- Lines the hollow drive of a robot's shoulder joint, so that cables don't touch spinning parts. Two joints use it: 300 a year.
- Datum: the reducer's output face. The driven link's hub lies in front of it, 8 mm thick, with a 38 H7 hole.
- The reducer's input shaft spins inside: bore 29, end 1 mm in front of the datum.
- Behind the reducer is a greased gear case. Its shaft seal, for 27 mm, sits from 69 to 76 behind the datum; the case ends at 77.5.
- The tube turns with the link, up to 300° at 150°/s, inside that seal. It is pushed through the seal blind.
- Motor cables are drawn through with their plugs on; a plug is 18 × 10 mm.
- The cables must leave outside the grease.

The seal wants 27 mm, which also leaves 1 mm to the spinning bore. The plug's diagonal is 20.6, so I bore the tube to 22; that leaves a 2.5 wall.

It is turned from 6061 bar and so far left bare; hard anodising should be added, because the seal's lip rubs on it. The leading end tapers from 27 to 24.4 over 3.7 mm and opens the lip without folding it. The thick wall leaves 0.8 mm of flat face at the tip, between that cone and the bore's chamfer. The tube ends 80 behind the datum, 2.5 beyond the case, so the cables come out clear of the grease.

The head is 38.07 across for a press fit in the hub. It begins 1.5 in front of the datum and so misses the spinning shaft by 0.5. A collar 1.5 thick stops it against the hub's face, which sets the depth without measuring. The cable mouth has a 1 mm chamfer.

The part in FreeCAD (millimetres):

```python
"""Shoulder tube."""

import math

import FreeCAD as App
import Part
from FreeCAD import Vector

LEAD_IN = 0.5
GRIP = 0.0018
HUB_T = 8


class Reducer:
    """A closed strain wave unit: its flange seats on z = 0 and its output looks up."""

    def __init__(self, out_z, in_z, shaft, bore):
        self.out_z = out_z
        self.in_z = in_z
        self.shaft = shaft
        self.bore = bore


SIZE25 = Reducer(out_z=21, in_z=33.5, shaft=35, bore=29)
SHAFT_PROUD = 1
SEAL_CONE = (1.3, 3.7)
TUBE_GAP = 1
TUBE_WALL = 1.5
TUBE_COLLAR = 1.5
SHOULDER_TUBE_OUT = 25.5
SHAFT_ROOM = SHAFT_PROUD + 0.5


def turned(*section):
    """The section (radius, height) revolved about z."""
    points = [Vector(r, 0, z) for r, z in section]
    face = Part.Face(Part.makePolygon(points + points[:1]))
    return face.revolve(Vector(0, 0, 0), Vector(0, 0, 1), 360)


def eased(*section):
    """A section whose corners with a third number are chamfered by it."""
    out = []
    for k, c in enumerate(section):
        if len(c) == 2:
            out.append(c)
            continue
        for other in (section[k - 1], section[(k + 1) % len(section)]):
            share = c[2] / math.dist(c[:2], other[:2])
            out.append((c[0] + (other[0] - c[0]) * share, c[1] + (other[1] - c[1]) * share))
    return out


def tube_head(unit):
    return unit.shaft + 3


def tube_section(unit, out, wall, nose):
    """Lines the spinning bore of a reducer; z = 0 is the reducer's output face. nose: the fall and the length of its leading edge."""
    r, head, end, top = unit.bore / 2 - TUBE_GAP, round(tube_head(unit) * (1 + GRIP), 2) / 2, -unit.out_z - unit.in_z - out, HUB_T + TUBE_COLLAR
    return eased((r - wall, end, 0.4), (r - nose[0], end), (r, end + nose[1]), (r, SHAFT_ROOM), (head, SHAFT_ROOM, LEAD_IN), (head, HUB_T), (head + 2, HUB_T), (head + 2, top, 0.3), (r - wall, top, 1))


SHOULDER_TUBE = tube_section(SIZE25, SHOULDER_TUBE_OUT, TUBE_WALL + 1, SEAL_CONE)

result = turned(*SHOULDER_TUBE)
Part.show(result)
```
